At the robot's nose two grooved rollers bring the safety rope onto the line of the lock. This bracket holds the upper ends of their pins; a separate plate holds the lower ends at z = 112.

Origin on the robot's centre plane, y forward, z up from the glass. The pins stand upright at (−29, 549) and (27, 549), end at z = 155 and are tapped M5. The rollers are 68 and 40 across and reach z = 154.5, with their top edges chamfered 1. The rope is up to 11 thick and runs along y at x = 3, z = 135. Behind the rollers a rope bush ends at y = 510.

The deck's underside is at z = 115. It has 5.5 holes at x = −56, −42 and 14, y = 490.5, and is open in front of y = 507.5 from x = −70 to 24. When the lock catches a fall, the rope pulls with about 2 kN and may enter 15° off its line. Wet, and rubbed by rope. 200 a year.

The rope pushes sideways with 2,000 × sin 15° = 518 N. Its line is 23 above the pins' lower ends and 20 below the upper ones, so 23/43 of that, 277 N, reaches this bracket.

Between the bush at 510 and the large roller's back at 515 there is room only for a thin upright wall. So I bend a Z from one sheet of 304 stainless, 3 thick. The foot lies under the deck and takes the three screws. The web rises through the deck's opening at y = 511 to 514, 1 clear on each side. The top runs forward over the rollers at z = 155, 0.5 above them. Inside the upper bend, of radius 3, the large roller's chamfer leaves only 0.3.

The web is 90 wide and takes the sideways push in its own plane. A hole of 17 lets the rope through with 3 to spare all round. The top narrows to two legs that meet over the large roller's pin, and a bar 12 wide runs from there across to the small one's.

Laser cutting and two bends make it. It is tumbled, so no sharp edge meets the rope, and then powder coated.

CAD program (FreeCAD, mm):

```python
"""Guide bracket."""

import math
import FreeCAD as App
import Part
from FreeCAD import Vector

DECK_TOP = 118
SHEET = 3
DECK_Z = DECK_TOP - SHEET
BRACKET_Y = 510
ROPE_X, ROPE_Z = 3, 135  # height
ROLLER_Y, ROLLERS, GUIDE_TOP = 549, [(-29, 68), (27, 40)], 158  # x and diameter of each roller
ROPE_ROOM = 11
GUIDE_SCREWS = [(-56, 490.5), (-42, 490.5), (14, 490.5)]
LOCK = (-34, 122, 345, 482)


def rounded(corners):
    """Face of a counter-clockwise polygon of (x, y, corner radius)."""
    count, arcs = len(corners), []
    points = [Vector(x, y, 0) for x, y, *_ in corners]
    for i, (_, _, *radius) in enumerate(corners):
        p = points[i]
        a, b = (p - points[i - 1]).normalize(), (points[(i + 1) % count] - p).normalize()
        r = radius[0] if radius else 0
        if not r:
            arcs.append((p, p, p))
            continue
        turn = a.getAngle(b)
        leg = r * math.tan(turn / 2)
        middle = p + (b - a).normalize() * (r * (1 / math.cos(turn / 2) - 1))
        arcs.append((p - a * leg, middle, p + b * leg))
    edges = []
    for (start, middle, end), (onward, _, _) in zip(arcs, arcs[1:] + arcs[:1]):
        if (end - start).Length > 1e-6:
            edges.append(Part.Arc(start, middle, end).toShape())
        if (onward - end).Length > 1e-6:
            edges.append(Part.LineSegment(end, onward).toShape())
    return Part.Face(Part.Wire(edges))


def folded(points, thickness, radius=None):
    """Section of bent sheet: points trace one face, and the metal lies to their left."""
    radius, near, far = radius or thickness, [], []
    points = [Vector(x, y, 0) for x, y in points]
    ways = [(b - a).normalize() for a, b in zip(points, points[1:])]
    for p, a, b in zip(points, ways[:1] + ways, ways + ways[-1:]):
        turn = round(a.cross(b).z)
        q = p + Vector(-a.y - b.y, a.x + b.x, 0) * (thickness / (1 + a.dot(b)))
        near.append((p.x, p.y, abs(turn) * (radius + thickness * (turn > 0))))
        far.append((q.x, q.y, abs(turn) * (radius + thickness * (turn < 0))))
    return near + far[::-1]


def pad(corners, z0, z1, plane=App.Placement()):
    """The outline extruded from z0 to z1."""
    face = rounded(corners)
    face.translate(Vector(0, 0, z0))
    return face.extrude(Vector(0, 0, z1 - z0)).transformed(plane.toMatrix())


def holes(d, z0, z1, points):
    """Upright round cutters from z0 to z1."""
    return [Part.makeCylinder(d / 2, z1 - z0, Vector(x, y, z0)) for x, y in points]


SIDE = App.Placement(Vector(0, 0, 0), App.Rotation(Vector(1, 1, 1), 120))  # sketches in y, z; heights along x


def guide_cheek():
    (big, _), (small, _) = ROLLERS
    edge = BRACKET_Y + 1 + 2 * SHEET
    return [(-65, edge), (-45, edge), (big, ROLLER_Y - 9, 4), (-14, edge), (6, edge), (big + 18, ROLLER_Y - 6, 3), (small - 12, ROLLER_Y - 6, 4), (small - 6, ROLLER_Y - 10, 5), (small + 10, ROLLER_Y - 10, 10),
            (small + 10, ROLLER_Y + 10, 10), (small - 6, ROLLER_Y + 10, 5), (small - 12, ROLLER_Y + 6, 4), (big + 15, ROLLER_Y + 6, 4), (big + 8, ROLLER_Y + 14, 10), (big - 9, ROLLER_Y + 14, 12)]


web, top = BRACKET_Y + 1, (GUIDE_TOP - SHEET, GUIDE_TOP)
bracket = pad(folded([(LOCK[3], DECK_Z - SHEET), (web + SHEET, DECK_Z - SHEET), (web + SHEET, top[0]), (web + 2 * SHEET, top[0])], SHEET), -68, 22, SIDE)
bracket = bracket.fuse(pad(guide_cheek(), *top)).removeSplitter()

cutters = holes(5.5, *top, [(x, ROLLER_Y) for x, _ in ROLLERS])
cutters.append(Part.makeCylinder((ROPE_ROOM + 6) / 2, SHEET, Vector(ROPE_X, web, ROPE_Z), Vector(0, 1, 0)))
cutters += holes(5.5, DECK_Z - SHEET, DECK_Z, GUIDE_SCREWS)

result = bracket.cut(cutters)
Part.show(result)
```
